A spring inside a robot's upper arm balances part of its weight. This part passes the spring's force to a pull rod. Sixty are needed a year. Datum: the spring's end face on the tube's axis, z away from the spring.

- Spring: ground end, 72 outside, 13 mm wire, pressing with 5.2 to 8 kN.
- Guide: an anodised aluminium tube, bore 97.4, which must not be scored. The stroke is about 29 mm, in grease.
- Pull rod: M12, through the middle toward the spring. It tilts by up to 2.4° about the centre of a spherical thrust bearing.
- That bearing's housing washer: 35 across, 9 high, its underside 21 below the sphere's centre.
- A fixed cable conduit, 10 across, runs parallel to the axis at radius 43.

Eight kilonewtons pass from a ring of spring wire to a bearing washer inside it, so a stepped steel disc suits. I turn it from C45, mill one notch and blacken it.

A spigot 45 across and 8 long centres the spring, whose inside is 46. On the other side a bore of 35, 11 deep, takes the washer. Under its seat 16 mm of steel remain, spigot included. Shear there is 8,000 / (π x 35 x 16) = 4.5 MPa.

The tilted rod pushes sideways with about 0.3 kN. Steel must not rub on the tube, so the rim has a land 94.2 across and 15 wide for bonded guide tape 1.5 thick. The collar beside it, 96.2 across, stays 0.6 clear of the bore.

The rod's hole is 20 wide; 37 mm from the sphere's centre the rod swings by 1.6. The notch is 11.5 wide and ends at radius 37.2, outside the spring and clear of the conduit.

The part in build123d (millimetres):

```python
"""Piston."""

from functools import cache
from build123d import *

HERE = Location()


def turned(profile, at=HERE):
    """A body of revolution about z from corners (radius, z)."""
    with BuildPart() as part:
        with BuildSketch(Plane.XZ):
            with BuildLine():
                Polyline(profile, close=True)
            make_face()
        revolve(axis=Axis.Z)
    return part.part.solid().moved(at)


def eased(profile):
    """The corners of a profile, with those that have a third number chamfered by it."""
    out = []
    for k, corner in enumerate(profile):
        here = Vector(*corner[:2])
        for other in (profile[k - 1], profile[(k + 1) % len(profile)]) if len(corner) > 2 else ():
            point = here + (Vector(*other[:2]) - here).normalized() * corner[2]
            out.append((point.X, point.Y))
        out += [corner] * (len(corner) == 2)
    return out


TUBE_D = 105
TUBE_WALL = 4
TUBE_BORE = TUBE_D - 2 * TUBE_WALL + 0.4
SPRING_D = 72
SPRING_WIRE = 13
CONDUIT_D = 10
CONDUIT_R = 43
BALL_SEAT_D = 35
BALL_SEAT_Z = -21
PISTON_DROP, PISTON_L, SPRING_SPIGOT = 29, 19, SPRING_D - 2 * SPRING_WIRE - 1
GUIDE_TAPE_W, GUIDE_TAPE_T = 15, 1.5
PISTON_R = TUBE_BORE / 2 - 0.08 - GUIDE_TAPE_T  # under the tape; no steel touches the bore
PISTON = [(BALL_SEAT_D / 2 - 0.01, PISTON_L, 0.5), (PISTON_R + 1, PISTON_L, 0.5), (PISTON_R + 1, GUIDE_TAPE_W), (PISTON_R, GUIDE_TAPE_W), (PISTON_R, 0, 0.3), (SPRING_SPIGOT / 2, 0), (SPRING_SPIGOT / 2, -8, 1),
          (10, -8), (10, PISTON_DROP + BALL_SEAT_Z), (BALL_SEAT_D / 2 - 0.01, PISTON_DROP + BALL_SEAT_Z)]
CONDUIT_WAY = CONDUIT_D + 1.5


@cache
def conduit_notch(width):
    with BuildSketch(mode=Mode.PRIVATE) as notch:
        with Locations((0, -CONDUIT_R - 10)):
            SlotOverall(20 + width, width, rotation=90)
    return notch.face()


def notched(profile, width):
    """A turned disc, with a notch for the conduit."""
    notch = conduit_notch(width)
    with BuildPart() as part:
        add(turned(eased(profile)))
        extrude(notch, amount=30, both=True, mode=Mode.SUBTRACT)
    return part.part


@cache
def make_piston():
    return notched(PISTON, CONDUIT_WAY)


result = make_piston()
```
